This screw closes a wire terminal at 0.4 Nm, driven by a 0.5 x 3 mm screwdriver. It stands on a fixed bar and lifts a cage with an M2.5 x 0.45 thread. Taking the bar's top as zero, the cage's thread lies from 0.1 to 2.0 mm when open and climbs by 2.8 mm. A plastic collar with a 2.7 mm opening spans 5.7 to 6.7 mm. Above it is a chamber 4.3 mm along and 4.8 mm across, up to 8.5 mm, closed by a lip with a 3.2 mm bore. The screw must stay captive and, when loosened, push against that lip to drive the cage down. Dry indoor air, -40 to +80 °C; 1.6 million a year.

At 1.6 million a year the screw is cold headed from boron steel wire and its thread is rolled. It is then hardened to 34 HRC and zinc plated. The screw bears on its 1.9 mm tip, not under its head. At a friction of 0.15 each newton of thrust then takes 0.07 Nmm for the pitch, 0.19 for the thread's friction and 0.10 for the tip's, so the torque gives about 400 / 0.36 = 1100 N, or 320 MPa on the thread's 3.4 mm² stress area. Above the cage the shank carries the whole torque: 16 x 400 / (3.14 x 2.08³) = 226 MPa of shear, which counts as 390 MPa of tension. Steel of 34 HRC yields at about 900 MPa, so both are well within it.

The shank is 6.8 mm long, which puts the head 0.1 mm above the collar. The raised cage ends at 4.8 mm, so it never reaches the collar. The thread stops 0.7 mm below the head, inside the collar, where no nut thread comes.

A 4 mm head overlaps the 3.2 mm bore by 0.4 mm all round, so the screw cannot leave. Its slot is 0.6 mm wide and 0.7 mm deep in a 1.5 mm head. The tip has a 0.3 mm chamfer to start the thread, and a 0.15 mm radius eases the neck.

CAD program (CadQuery, mm):

```python
"""Clamp screw. Z = 0 is the underside of the head, 6.8 mm above the bar's top; the tip points down."""

import cadquery as cq

THREAD = 2.5
SHANK = 6.8
HEAD_D = 4
HEAD_H = 1.5
DRIVE_W, DRIVE_DEEP, HEAD_R, NECK_R, TIP = 0.6, 0.7, 0.4, 0.15, 0.3

screw = (
    cq.Workplane("XZ")
    .moveTo(0, -SHANK)
    .lineTo(THREAD / 2 - TIP, -SHANK)
    .lineTo(THREAD / 2, TIP - SHANK)
    .lineTo(THREAD / 2, -NECK_R)
    .tangentArcPoint((THREAD / 2 + NECK_R, 0), relative=False)
    .lineTo(HEAD_D / 2, 0)
    .lineTo(HEAD_D / 2, HEAD_H - HEAD_R)
    .tangentArcPoint((HEAD_D / 2 - HEAD_R, HEAD_H), relative=False)
    .lineTo(0, HEAD_H)
    .close()
    .revolve(360, (0, 0, 0), (0, 1, 0))
)

drive = cq.Workplane("XY", origin=(0, 0, HEAD_H)).box(2 * HEAD_D, DRIVE_W, 2 * DRIVE_DEEP)

result = screw.cut(drive)
```
